This pan closes the underside of a 40 kg patrol robot against spray and stones. Measure from the floor, the centreline and x = 0 midway between the bumpers. Eight M6 pillars end 122 mm up, at x ±158 and ±198, y ±42; bumper brackets are screwed to them from below, through the pan. The 3 kg outer cover stands on it by M5 screws at (−274, ±34), (280, ±34), (−40, ±180) and (85, ±180); its flanks are at y ±212 inside. Tyres of 140 mm turn at x −174 and 182, axis 70 up, from y 114 to 174. Keep clear the battery's way, 191 mm long about x = 0 from y −168 to 162, and at each wheel a bracket and plug, 72 mm long from y 56 to 106. Two bumper leads with 18 mm plugs pass at (270, −88) and (−270, 88). Outdoors, −20 to +60 °C; 150 a year.

A large, shallow tray with four wheel wells, at 150 a year, suits vacuum forming: one cheap tool, and ASA stands sun and frost. It is formed upside down from sheet that leaves 3.55 mm, and 3.4 over the wheels.

- The wells' roofs are 151 mm up, 11 mm above the tyres. Their ends and inner walls slope, so the pan leaves the tool.
- The sills rise outward at 45° to meet the cover, which tucks the pan's edge out of sight and stiffens it.
- Bends are rounded by 6 to 12 mm on the underside, so the sheet doesn't thin at a sharp edge.
- The pillar holes are 9.5 mm wide, to take metal bushes. The bumper's clamping force then passes through metal and the plastic can't creep.
- The battery's opening is 194 × 333 mm, and each bracket's 84 × 58 mm.
- The leads' holes are 22 mm, wide enough for their plugs. Six 11 mm holes vent the sills.

The model, in CadQuery:

```python
"""Belly pan."""

import math
import cadquery as cq

AXLE_X = (-174, 182)
SHELL_WALL = 2.8
SHELL_DRAFT = 2.5
SKIRT_Z = 119
NOSE_X, TAIL_X, HALF_WIDTH = -297, 303, 215
PLAN = [(NOSE_X, 116, 60), (-251, 197, 25), (-100, HALF_WIDTH, 700), (120, HALF_WIDTH, 700), (279, 208, 12), (TAIL_X, 178, 12)]
ARCH_Z, ARCH_TOP, ARCH_FOOT, ARCH_R = 151, 35, 69, 12
END_BLOCK_SCREW = 20
SIDE_BLOCK_SCREW = 32
END_BLOCK_Y, SIDE_BLOCK_X = 34, (-40, 85)
PAN_WALL, PAN_TOP, PAN_GAP, PAN_R, WELL_Y = 3.55, 122, 0.6, 7, 104
PAN_HULL = [(-340, 166), (-100, 194, 700), (120, 194, 700), (340, 184)]
LEG_OPENING = (84, 55, 113)  # length, and from y to y
EDGE_LEAD, EDGE_LEAD_D = (270, -88), 22  # at the tail; the lead's plug passes it
SILL_VENTS, SILL_VENT_Z, SILL_VENT_D = [(-90, 203), (85, 204), (266, 197)], 128, 11
BUSH_D = 9
TUB_Y = 158
BOX_L = 176
BOX_W = 300
BOX_PLAY = 0.5
BOX_SLIDE = 18
HANGER_D = 26
HANGER_NECK = 12
KEEPER_T = 4
MOUNT_X = 178
MOUNT_PITCH = 40
PILLAR_Y = 42
CLEARANCE = {2.5: 2.9, 3: 3.4, 4: 4.5, 5: 5.5, 6: 6.6}
UP = cq.Vector(0, 0, 1)


def both_sides(half):
    """The corners of an outline that is symmetric about x, from those of its +y half."""
    return [(x, -y, *r) for x, y, *r in half] + half[::-1]


def upright(half):
    """The corners of an outline that is symmetric about its second axis."""
    return half + [(-x, y, *r) for x, y, *r in half[::-1]]


def with_directions(corners):
    """Each corner with its point and the directions of the sides before and after it."""
    for before, corner, after in zip(corners[-1:] + corners[:-1], corners, corners[1:] + corners[:1]):
        a, b, c = (cq.Vector(*p[:2]) for p in (before, corner, after))
        yield corner, b, (b - a).normalized(), (c - b).normalized()


def outline(workplane, corners):
    """A closed wire from its corners, each sharp or rounded."""
    wire = None
    for corner, point, u, v in with_directions(corners):
        radius = corner[2] if len(corner) > 2 else 0
        half_turn = u.getAngle(v) / 2
        start = point - u * (radius * math.tan(half_turn))
        wire = wire.lineTo(start.x, start.y) if wire else workplane.moveTo(start.x, start.y)
        if radius:
            middle = point + (v - u).normalized() * (radius / math.cos(half_turn) - radius)
            end = point + v * (radius * math.tan(half_turn))
            wire = wire.threePointArc((middle.x, middle.y), (end.x, end.y))
    return wire.close()


def inset(corners, by, keep_radii=False):
    """The corners of a convex, counter-clockwise outline, moved inward."""
    moved = []
    for corner, point, u, v in with_directions(corners):
        point = point + UP.cross(u + v) * (by / (1 + u.dot(v)))
        radius = corner[2] if len(corner) > 2 else 0
        moved.append((point.x, point.y, radius and radius - (not keep_radii) * by))
    return moved


def creases(part):
    """The edges at which two faces meet at an angle."""
    found = []
    for edge in part.Edges():
        normals = [face.normalAt(edge.positionAt(0.5)) for face in edge.ancestors(part, "Face").Faces()]
        if len(normals) == 2 and math.degrees(normals[0].getAngle(normals[1])) > 3:
            found.append(edge)
    return found


def plan_at(z, inward=0):
    return inset(inset(both_sides(PLAN), (z - SKIRT_Z) * math.tan(math.radians(SHELL_DRAFT)), keep_radii=True), inward)


NOSE_WALL = 11
TAIL_WALL = 5


def block_screw(k, along, reach):
    """The screw of a block on the wall that leaves corner k of the plan."""
    corners = plan_at(PAN_TOP, SHELL_WALL)
    a, b = (cq.Vector(*corners[i % len(corners)][:2]) for i in (k, k + 1))
    u = (b - a).normalized()
    point = a + u * (along - a.dot(u)) + UP.cross(u) * reach
    return point.x, point.y


SHELL_SCREWS = [*[block_screw(k, y, END_BLOCK_SCREW) for k in (NOSE_WALL, TAIL_WALL) for y in (-END_BLOCK_Y, END_BLOCK_Y)],
                *[block_screw(k, way * x, SIDE_BLOCK_SCREW) for k, way in ((2, 1), (8, -1)) for x in SIDE_BLOCK_X]]
PILLARS = [(x + dx, y) for x in (-MOUNT_X, MOUNT_X) for dx in (-MOUNT_PITCH / 2, MOUNT_PITCH / 2) for y in (-PILLAR_Y, PILLAR_Y)]
PAN_Z = PAN_TOP - PAN_WALL
PAN_OUTLINE = plan_at(ARCH_Z + PAN_WALL, SHELL_WALL + PAN_GAP)
HANGER_X = (BOX_L + HANGER_D) / 2 + 2 * BOX_PLAY
LUG_X = HANGER_X - HANGER_NECK / 2 - BOX_PLAY
BOX_OPENING_Y = (-BOX_W / 2 - BOX_SLIDE - 1, TUB_Y + KEEPER_T + 2)
EDGE_LEADS = [(side * EDGE_LEAD[0], side * EDGE_LEAD[1]) for side in (-1, 1)]


def belly(inward=0):
    """The room above the belly pan's underside, or with "inward" above its inside: tucked in along the sills, with four wheel wells."""
    thinning = inward / 20  # the sheet is drawn thinnest over the wheels
    profile = inset(upright([(ARCH_FOOT + 20, SKIRT_Z - 19), (ARCH_TOP + thinning, ARCH_Z - thinning, ARCH_R)]), -inward)
    side = inset([(-300, 80), (-WELL_Y + 22, 80), (-WELL_Y + 2, ARCH_Z + 20), (-300, ARCH_Z + 20)], -inward)
    well = (
        outline(cq.Workplane("XZ", origin=(0, 40 - WELL_Y, 0)), profile).extrude(200)
        .intersect(outline(cq.Workplane("YZ", origin=(-150, 0, 0)), side).extrude(300))
    )
    well = (
        well.edges()
        .filter(lambda e: e.Center().y > -WELL_Y - 10 and e.Center().z > SKIRT_Z - 10)
        .fillet(ARCH_R / 2 + inward)
    )

    sections = [
        outline(cq.Workplane("XY", origin=(0, 0, z)), inset(both_sides(PAN_HULL), PAN_Z - z + inward * math.sqrt(2))).val()
        for z in (PAN_Z + inward, ARCH_Z + 14 + inward)
    ]
    body = cq.Workplane(obj=cq.Solid.makeLoft(sections, True))
    for x in AXLE_X:
        for turn in (0, 180):
            body = body.cut(well.rotate((0, 0, 0), (0, 0, 1), turn).translate((x, 0, 0)))

    edges = [e for e in creases(body.val()) if e.positionAt(0.5).z < ARCH_Z + 10 and abs(e.positionAt(0.5).x) < TAIL_X]
    return body.newObject(edges).fillet(PAN_R - inward)


def make_belly_pan():
    pan = belly().cut(belly(PAN_WALL))
    pan = pan.intersect(outline(cq.Workplane("XY", origin=(0, 0, PAN_Z - 1)), PAN_OUTLINE).extrude(ARCH_Z + 10 - PAN_Z))

    box_opening = (
        cq.Workplane("XY", origin=(0, sum(BOX_OPENING_Y) / 2, PAN_Z - 1))
        .rect(2 * LUG_X + 3, BOX_OPENING_Y[1] - BOX_OPENING_Y[0])
        .extrude(60)
        .edges("|Z").fillet(6.5)
    )
    leg_openings = (
        cq.Workplane("XY", origin=(0, 0, PAN_Z - 1))
        .pushPoints([(x, side * sum(LEG_OPENING[1:]) / 2) for x in AXLE_X for side in (-1, 1)])
        .rect(LEG_OPENING[0], LEG_OPENING[2] - LEG_OPENING[1])
        .extrude(60)
        .edges("|Z").fillet(6.5)
    )
    pan = pan.cut(box_opening).cut(leg_openings)

    for places, d in ((PILLARS, BUSH_D + 0.5), (SHELL_SCREWS, CLEARANCE[5]), (EDGE_LEADS, EDGE_LEAD_D)):
        pan = pan.cut(cq.Workplane("XY", origin=(0, 0, PAN_TOP)).pushPoints(places).circle(d / 2).extrude(-PAN_WALL))

    for x, y in SILL_VENTS:
        for side in (-1, 1):
            sill = cq.Plane(origin=(x, side * y, SILL_VENT_Z), xDir=(1, 0, 0), normal=(0, side, -1))
            pan = pan.cut(cq.Workplane(sill).workplane(offset=2).circle(SILL_VENT_D / 2).extrude(-(PAN_WALL + 4)))
    return pan


result = make_belly_pan()
```
